Where a 10 mm cable enters a charging control box, something must close the hole round it against water jets and guide the cable. Each box has two such entries, so we need 60,000 a year.

Measure from the end wall's outer face. The hole is 16 mm across in a wall 3.0 mm thick, with a flat seat 24 mm across outside. A metal cable clamp begins 7.7 mm inward of that face; it takes all pull on the cable, so this part carries none. Outward there are 20 mm before the box exceeds its allowed length.

The part is threaded on the cable before the terminals are crimped. With the cable already through the wall, it is then pushed home from outside by hand. It must stay there while the cable is bent about, from -30 to 50 °C.

This part seals twice, on the sheath and in the hole, and has to go in with the cable already inside it. That calls for a soft moulding, in TPE. The tool's halves part along the axis and so free the neck between flange and barb; a pin forms the bore.

The bore is 9.2 mm and the neck 16.4, which makes a wall of 3.6 mm. Between sheath and hole it has 3.0 mm, a 17% squeeze. The neck is 2.7 mm long in a 3.0 mm wall, so flange and barb also pull against its two faces.

The barb is 18.5 mm across and catches 1.25 mm behind the hole's edge all round. Solid, it would be 4.25 mm thick on the sheath and have to pass a 3.0 mm gap. I hollow it, to 12.5 mm across at its end, so it folds inward. It ends 6.5 mm inside, 1.2 mm short of the clamp.

CAD program (FreeCAD, mm):

```python
"""Box boot."""

import FreeCAD as App
import Part
from FreeCAD import Vector

CABLE_D = 10
BOOT_BORE = CABLE_D - 0.8
BOOT_D = 23
ENTRY_D = 16
BOOT_NECK = 2.7
BOOT_BARB = 18.5
BOOT_RELIEF = 12.5


def turned(*profile):
    """A solid of revolution about z from (diameter, z) corners."""
    points = [Vector(d / 2, 0, z) for d, z in profile]
    face = Part.Face(Part.makePolygon(points + points[:1]))
    return face.revolve(Vector(0, 0, 0), Vector(0, 0, 1), 360)


bore, neck, barb = BOOT_BORE, ENTRY_D + 0.4, -BOOT_NECK - 0.8
boot = turned((bore, -BOOT_NECK + 0.5), (BOOT_RELIEF - 0.5, barb), (BOOT_RELIEF, -6.5), (ENTRY_D - 1, -6.5), (BOOT_BARB, barb),
              (BOOT_BARB, -BOOT_NECK), (neck, -BOOT_NECK), (neck, 0), (BOOT_D, 0), (BOOT_D, 6), (bore, 6))
top_edges = [e for e in boot.Edges if abs(e.CenterOfMass.z - 6) < 0.001]
boot = boot.makeFillet(4.5, [max(top_edges, key=lambda e: e.Length)])

result = boot
Part.show(result)
```
